Two rows of balls carry the flexible tube of a small reducer on an oval cam. Each row needs an inner ring that takes the cam's shape; 2,000 a year.

- Cam: 6.272 by 5.932 mm, which is a 6.102 mm circle sprung by 0.085 mm. It has a tapered nose, and the ring must turn with it.
- Balls: nineteen of 0.8 mm, on a circle of 7.1 mm before springing.
- One side, in the rear row only: a cam flange 0.6 mm from the ball centres. Other side: a cage ring with a 6.5 mm bore, from 0.9 mm.
- Cage fingers between the balls have a 6.7 mm inner diameter and stay round.
- Load: up to 13 N at each end of the long axis, at 2,000 rpm, greased.

The ring has to be hard enough for balls and thin enough to bend. It is 100Cr6, turned, hardened and ground while round; the cam springs it to the oval.

With a 6.1 mm bore and 6.4 mm outside, the wall is 0.15 mm. Bending gives 210,000 × 0.075 × 0.255 / 9.77 = 411 MPa. The 0.002 mm interference adds 210,000 × 0.002 / 6.1 = 69 MPa of hoop stress. Twice the wall would nearly double the bending, so I keep it thin. The oval does not key the ring, since one this thin can flex its way round the cam; the grip of the fit has to hold it. The ring presses on the cam with 69 × 0.15 / 3.05 = 3.4 MPa. Over only 0.8 mm of its width that is 52 N, which at a friction of 0.1 holds 5 N. The balls' drag, taken as a hundredth of the 26 N on them, is 0.3 N, so the fit can stay light.

The groove has a radius of 0.416 mm, 0.52 of the ball's diameter, and is only 0.05 mm deep, which leaves 0.10 mm of steel beneath it. The ring is 1.2 mm wide with the groove in its middle, so the rear one rests on the flange with its balls in their plane. At the long axis each ring clears the cage fingers by 0.06 mm.

The part in CadQuery (millimetres):

```python
"""Inner race."""

import cadquery as cq

MODULE = 0.085
WAVE = MODULE  # how far the oval stands out at its long axis
CAM_D = 6.1
RACE_PRESS = 0.002  # of the inner races, paired with the cam by gauge; light, since it only has to hold them against the balls' drag
BALL_D = 0.8
BALL_CIRCLE = 7.1
BALL_PLAY = RACE_PRESS  # taken up by the inner race's fit; each row's ball grade sets its depth of mesh
GROOVE_R = 0.52 * BALL_D
INNER_GROOVE = (BALL_CIRCLE - BALL_D - BALL_PLAY) / 2 + GROOVE_R  # radius at which the groove's arc has its centre
INNER_D = 6.4
INNER_W = 1.2
RACE_EDGE = 0.03


def oval(mean_d):
    """The factors that spring a round race of that diameter to the oval."""
    return 1 + 2 * WAVE / mean_d, 1 - 2 * WAVE / mean_d, 1


bore = CAM_D
outside = INNER_D
width = INNER_W
groove_r = INNER_GROOVE

section = (
    cq.Sketch()
    .push([((bore + outside) / 4, 0)])
    .rect((outside - bore) / 2, width)
    .reset()
    .vertices()
    .chamfer(RACE_EDGE)
    .reset()
    .push([(groove_r, 0)])
    .circle(GROOVE_R, mode="s")
    .reset()
)
ring = cq.Workplane("XZ").placeSketch(section).revolve(360, (0, 0, 0), (0, 1, 0))

sx, sy, sz = oval((bore + outside) / 2)
stretch = cq.Matrix([[sx, 0, 0, 0], [0, sy, 0, 0], [0, 0, sz, 0]])

result = cq.Workplane(obj=ring.val().transformGeometry(stretch))
```
